Two washers clamp the rubber-covered steel disc of an air piston, one on each side. They also stop the piston against the cylinder's caps. Heights are from the disc's face.

- Fits a rod pilot of 8.98 mm.
- The disc is bare steel between 12 and 20.6 mm diameter. A rubber bead, 12 mm across and 1.2 high, surrounds the pilot. Outside 20.6 mm is a 1 mm rubber skin.
- A rubber lip rises round the washer: 35 mm inside at height 1.5, 37.8 at height 5. It must be free to flex.
- At height 8.2, a 14 mm shoulder clamps the washer with about 9 kN.
- At the same height, the cap's stop ring is 26.8 to 38 mm across. It takes 1,257 N and repeated landings.
- The cylinder bore is 40 mm.
- 40,000 a year.

The shape is stepped on both faces and needed 40,000 times a year, so it is die-cast in A380. Only the hole is drilled to 9.1 mm and countersunk.

A 20 mm hub bears on the bare steel. Its countersink is 13 mm wide and holds the rubber bead. Beyond the hub the face stands 1.5 mm off the disc, clear of the rubber skin. The waist is 33 mm, so the lip can flex, and above it the washer widens to 36 mm for the stop.

The outer face is dished 4 mm deep between 18 and 29 mm, with four 2 mm ribs, to keep the walls even. The rim left outside the dish gives about 350 mm² against the cap, or 3.6 MPa at 1,257 N.

The solid centre takes the clamp. Under the 14 mm shoulder about 77 mm² bears, so 9 kN gives some 117 MPa. That is the highest stress in the part and leaves only a modest margin to the alloy's yield.

The part in build123d (millimetres):

```python
"""Piston washer. z = 0 lies on the steel disc's face; the ribbed face meets the cap."""

from math import radians, tan
from build123d import *

EDGE = 0.4
CAST_R = 0.5
STEM_BEAD_CSK = 13
WASHER_D, WASHER_T, WASHER_HOLE, WASHER_RIM, WASHER_DRAFT = 36, 8.2, 9.1, 2, 3
HUB_D, HUB_L, WAIST_D, WAIST_L = 20, 1.5, 33, 4.5
DISH_IN, DISH_OUT, DISH_FLOOR, DISH_DEPTH, RIB_T, RIBS = 18, 29, 24, 4, 2, 4


def section(*corners):
    """Half section for a revolve about z, from (diameter, z) corners."""
    with BuildSketch(Plane.XZ) as half:
        Polygon(*[(d / 2, z) for d, z in corners], align=None)
    return half.sketch.face()


def rims(part, d, z):
    """The round edges of that diameter at that height."""
    return [e for e in part.edges().filter_by(GeomType.CIRCLE) if abs(2 * e.radius - d) < 0.01 and abs(e.arc_center.Z - z) < 0.01]


lean = 2 * tan(radians(WASHER_DRAFT))
with BuildPart() as dish:
    revolve(section((DISH_IN, WASHER_T), (DISH_IN + lean * DISH_DEPTH, WASHER_T - DISH_DEPTH), (DISH_FLOOR, WASHER_T - DISH_DEPTH), (DISH_OUT, WASHER_T)), Axis.Z)
    with BuildSketch(Plane.XY.offset(WASHER_T)):
        with PolarLocations(WASHER_D / 3, RIBS):
            Rectangle(WASHER_D / 3, RIB_T)
    extrude(amount=-DISH_DEPTH, taper=-WASHER_DRAFT, mode=Mode.SUBTRACT)
    fillet(dish.edges().filter_by(lambda e: e.center().Z < WASHER_T - 0.1), CAST_R)
with BuildPart() as washer:
    revolve(section((WASHER_HOLE, 0), (HUB_D, 0), (HUB_D + HUB_L, HUB_L), (WAIST_D - lean * (WAIST_L - HUB_L), HUB_L), (WAIST_D, WAIST_L),
                    (WASHER_D - lean * WASHER_RIM, WASHER_T - WASHER_RIM), (WASHER_D, WASHER_T), (WASHER_HOLE, WASHER_T)), Axis.Z)
    add(dish.part, mode=Mode.SUBTRACT)
    chamfer(rims(washer, WASHER_HOLE, 0), (STEM_BEAD_CSK - WASHER_HOLE) / 2)  # holds the piston seal's bead
    chamfer(rims(washer, WASHER_HOLE, WASHER_T), EDGE)

result = washer.part
```
